A small belt drive on the face of a motor plate, 126 × 48 × 8 mm with 8 mm corners and centred between the pulleys' axes, needs a closed cover, as it runs in spray mist close to where people set up work. Two pulleys, 26.2 mm across their flanges, turn on axes 76.5 mm apart; pulleys and shafts reach 21 mm off the plate. Around each axis, four M4 fixings on a 46 mm circle stand 7 mm high at most and reach 20.3 mm from the line through the axes. Between the pulleys the inner faces of the belt's two runs are 19.9 mm apart. The plate has M4 threads on that line, 6 mm either side of its middle. One cover per machine, five a year, with no load but a knock.

The widest free place for screws near the middle is between the belt's runs, and the threads are there. So the cover has a post inside, 22 × 10 mm, with both screws through it; almost 5 mm stays free on each side to the belt's teeth. The post stands on the plate, so tightening doesn't bend the cover.

Outside it is 126 × 48 × 26 mm with 8 mm corners. A 3 mm wall leaves 21 mm each side of the centreline, just past the fixings' 20.3. The 2 mm floor leaves 24 mm of depth over a drive 21 mm high.

This is one straight-sided pocket with 5 mm inner corners, so it is milled from a 6061 block with no tool to pay for. It is anodised against the mist.

The part in CadQuery (millimetres):

```python
"""Belt guard. Its open side stands on the plate at z = 0; the pulleys' axes are at x = 0 and x = -76.5."""

import cadquery as cq

SLIDE_CENTRES = 76.5
GUARD_L = 126
GUARD_W = 48
GUARD_H = 26
GUARD_WALL = 3
GUARD_FLOOR = 2
GUARD_R = 8
GUARD_SCREWS = (-SLIDE_CENTRES / 2 - 6, -SLIDE_CENTRES / 2 + 6)
CLEAR = {3: 3.4, 4: 4.5, 5: 5.5, 6: 6.6, 8: 9, 12: 13.5}


def guard_block(height, shrink=0):
    return (
        cq.Workplane("XY", origin=(-SLIDE_CENTRES / 2, 0, 0))
        .box(GUARD_L - 2 * shrink, GUARD_W - 2 * shrink, height, centered=(True, True, False))
        .edges("|Z")
        .fillet(GUARD_R - shrink)
    )


# a post between the belt's runs
post = (
    cq.Workplane("XY", origin=(-SLIDE_CENTRES / 2, 0, 0))
    .slot2D(GUARD_SCREWS[1] - GUARD_SCREWS[0] + 10, 10)
    .extrude(GUARD_H - GUARD_FLOOR)
)
pocket = guard_block(GUARD_H - GUARD_FLOOR, GUARD_WALL).cut(post)

guard = (
    guard_block(GUARD_H)
    .cut(pocket)
    .faces(">Z")
    .workplane(origin=(0, 0, GUARD_H))
    .pushPoints([(x, 0) for x in GUARD_SCREWS])
    .hole(CLEAR[4])
)

result = guard
```
